Upright UV-C tubes stand in open bays on a moving robot. A pair of rods in front of each bay has to keep bed rails and table edges off the glass.

- The bay's end plates are 2 mm thick and 498 mm apart. Their 6.3 mm holes lie 44 mm either side of the bay's middle, 14 mm in front of the tubes' centre line.
- The two tubes are 26 mm in diameter, 18 mm either side of the middle. They are changed by pulling them straight out between the rods.
- Load to design for: the robot drives at its rated 121 N against an edge lying across both rods at mid-height. The edge must not touch the glass.
- The rods stand in 254 nm light and should waste little of it.
- The end plates are fitted one after the other and must trap the rods without screws.
- Six in each robot, 1,200 a year.

Deflection settles this rod. Each takes about 60 N in the middle of a 498 mm span. A 10 mm aluminium rod bends 60 × 498³ / (48 × 69,000 × 491) = 4.6 mm. Its front stands 14 + 5 = 19 mm ahead of the tubes' centres and the glass 13 mm, so there are 6 mm to use. An 8 mm rod would bend about 11 mm and let the edge through. Stress at 10 mm is about 76 MPa, safe for 6061-T6.

Aluminium also reflects 254 nm light better than steel does. The gap between the rods is 78 mm, and the tubes span 62 mm, so they come out freely.

The rod is drawn bar, left as drawn along its length, with a 6 mm spigot turned on each end. The shoulders are 497.8 mm apart, which leaves 0.2 mm of end play. Each spigot is 4.1 mm long and passes right through its plate, so the plates alone hold the rod.

The model, in CadQuery:

```python
"""Guard rod."""

import cadquery as cq

BAY_Z = 338
BAY_TOP = 836
ROD_D = 10
ROD_END_D = 6


def turned(profile):
    """A profile of (radius, height) revolved about z."""
    return cq.Workplane("XZ").polyline(profile).close().revolve(360, (0, 0, 0), (0, 1, 0))


def guard_rod_profile():
    half, r, end = (BAY_TOP - BAY_Z) / 2 - 0.1, ROD_D / 2, ROD_END_D / 2
    return [(r, half), (end, half), (end, half + 3.6), (end - 0.5, half + 4.1)]


upper = guard_rod_profile()
result = turned([(0, -upper[-1][1]), *[(r, -z) for r, z in reversed(upper)], *upper, (0, upper[-1][1])])
```
